A control box with the emergency stop has to stand on the front of a patrol robot's mast. The mast is 45 mm square profile with a 10 mm slot up its face, which takes M8 nuts. The box, 166 wide and 68 deep, has two M5 threads in its base, 82 mm apart, on a line 37 mm out from the mast's face. A cable gland under it begins 55 mm to one side of the middle. Beside the mast a 50 mm lamp reaches 2.5 mm past that face, level with the box. The stop button is 48 mm off centre, and a hand may strike it with 250 N. The mast folds and is out in the weather; 50 are needed a year.

The blow on the button both tips the shelf and turns it on the mast. At 50 a year, nylon powder printing in PA12 gives brace, plate and keys in one piece without a tool.

The plate is 100 × 68 mm and 5 mm thick. It stops 5 mm short of the gland and starts 3 mm off the mast, which clears the lamp. Two cheeks under it spread from the foot, 68 mm down, to 64 mm wide at the top. They leave the box's screws free from below.

One M8 screw, 42 mm down, holds it; the open front between the cheeks lets the key in. One screw alone would let the shelf turn, so two tongues, 9.4 mm wide, stand in the slot 47 mm apart. The blow's 250 × 48 = 12 N·m puts 255 N on each, or 2 MPa in shear.

The part in build123d (millimetres):

```python
"""Switch shelf. y runs out from the mast's face, and the top is at z = 0."""

from build123d import *

CLEAR = {3: 3.4, 4: 4.5, 5: 5.5, 6: 6.6, 8: 9}
P = 45
SLOT_W = 10
TONGUE_W, TONGUE_H = SLOT_W - 0.6, 3  # keeps a printed piece from turning on its one screw
SHELF_H, SHELF_W, SHELF_D, SHELF_WALL, SHELF_SCREW_Z, BOX_SCREW_PITCH = 68, 100, 70, 5, -42, 82
BOX_D = 68
BOX_GAP = 3
X, Y, Z = Vector(1, 0, 0), Vector(0, 1, 0), Vector(0, 0, 1)


def at(point, z=Z, x=None):
    """The place at a point whose z axis, and x axis if it matters, point those ways."""
    z = Vector(z).normalized()
    x = Vector(x) if x is not None else (X if abs(z.X) < 0.9 else Y)
    return Plane(Vector(point), x - z * x.dot(z), z).location


BOX_SCREWS = [(side * BOX_SCREW_PITCH / 2, 0) for side in (-1, 1)]
BOX_OUT = BOX_D / 2 + BOX_GAP

w = SHELF_WALL
with BuildPart() as shelf:
    for width, depth, z in ((P, 18, -SHELF_H), (64, SHELF_D - 4, -w)):
        with BuildSketch(Plane.XY.offset(z)):
            Rectangle(width, depth, align=(Align.CENTER, Align.MIN))
    loft()
    with Locations((0, w, -SHELF_H + w)):
        Box(28, SHELF_D, SHELF_H, align=(Align.CENTER, Align.MIN, Align.MIN), mode=Mode.SUBTRACT)
    with BuildSketch():
        with Locations((0, BOX_OUT)):
            RectangleRounded(SHELF_W, BOX_D, 4)
    extrude(amount=-w)
    with Locations((0, 0, SHELF_SCREW_Z - 17), (0, 0, SHELF_SCREW_Z + 30)):
        Box(TONGUE_W, TONGUE_H, 14, align=(Align.CENTER, Align.MAX, Align.CENTER))
    with Locations(at((0, 0, SHELF_SCREW_Z), Y)):
        Hole(CLEAR[8] / 2, w + 1)
    with Locations(*[(x, BOX_OUT) for x, _ in BOX_SCREWS]):
        Hole(CLEAR[5] / 2, w + 1)

result = shelf.part
```
